Four branches, each a 1/2 in line or a relief valve, and an instrument or plug meet in this junction, which an acid cabinet uses three times: for nitrogen, for the tanker's gas with its acid vapour, and for pure water. It sits on a 12 mm polypropylene board; the branches leave it at right angles to each other, 30 mm above the board, through G3/8 fittings with 10 mm threads and bodies up to 32 mm across, while a gauge fitting, plug or pressure transmitter with a G1/4 thread of up to 12 mm points straight away from the board. All fittings seal by an O-ring under their shoulder, the tubes' 9.5 mm bore must not be throttled, and no metal may touch the vapour; allow for 7 bar, 5 to 40 °C and 180 pieces a year.

Five threaded ports in five directions suggest a cube. I mill it from PVDF, which stands the acid vapour and holds a thread better than soft PTFE. Each port gets a flat face for its O-ring.

The cube is 50 mm. With the side ports 30 mm up, 11.7 mm of plastic remains above their threads. Two drillings, 10 and 9.5 mm wide, cross in the middle. Each is made from one side and runs into the opposite port, and neither is narrower than the tube. The G1/4 port's drill breaks into the crossing from above, so it needs no passage of its own.

Two 5.5 mm holes run down through opposite corners for M5 screws into the board. There they keep 5.9 mm away from the side threads. Standing 48 mm apart, the two screws also stop the block from turning when the top fitting is tightened.

The model, in OpenSCAD:

```openscad
// Cross block.

$fn = 96;

PORT_H = 30;
// ISO 228: diameter, pitch
G14 = [13.157, 1.337];
G38 = [16.662, 1.337];
G14_TAP_DRILL = 11.8;
G38_TAP_DRILL = 15;
G14_PORT_L = 14.5;
G38_PORT_L = 13;
RUN_OUT = 2;  // pitches of drilled hole under a thread
POINT = 0.3;  // a drill's point over its diameter
CLEAR_5 = 5.5;
BORE = 10;
BLOCK = 50;
BLOCK_SCREW = 17;
eps = 0.01;

// A threaded hole down from its mouth at the origin, with a run-out and the drill's point.
module tapped_hole(thread, tap_drill, thread_l) {
    depth = thread_l + ceil(RUN_OUT * thread[1]);
    rotate_extrude()
        polygon([
            [0, eps],
            [thread[0] / 2, eps],
            [thread[0] / 2, -thread_l],
            [tap_drill / 2, -thread_l],
            [tap_drill / 2, -depth],
            [0, -depth - POINT * tap_drill]
        ]);
}

// A plain hole down from its mouth at the origin.
module bore(d, depth) {
    translate([0, 0, -depth])
        cylinder(d = d, h = depth + eps);
}

// Places a hole's mouth on a side face: 0 right, 90 aft, 180 left, 270 fore.
module on_side(angle) {
    rotate([0, 0, angle])
        translate([BLOCK / 2, 0, PORT_H])
            rotate([0, 90, 0])
                children();
}

module cross_block_holes() {
    translate([0, 0, BLOCK])
        tapped_hole(G14, G14_TAP_DRILL, G14_PORT_L);

    for (s = [-1, 1])
        translate([s * BLOCK_SCREW, s * BLOCK_SCREW, BLOCK])
            bore(CLEAR_5, BLOCK + eps);

    for (angle = [0, 90, 180, 270])
        on_side(angle)
            tapped_hole(G38, G38_TAP_DRILL, G38_PORT_L);

    // The cross bores end inside the opposite ports.
    on_side(0)
        bore(BORE, BLOCK - G38_PORT_L);
    on_side(90)
        bore(BORE - 0.5, BLOCK - G38_PORT_L);
}

difference() {
    translate([-BLOCK / 2, -BLOCK / 2, 0])
        cube(BLOCK);
    cross_block_holes();
}
```
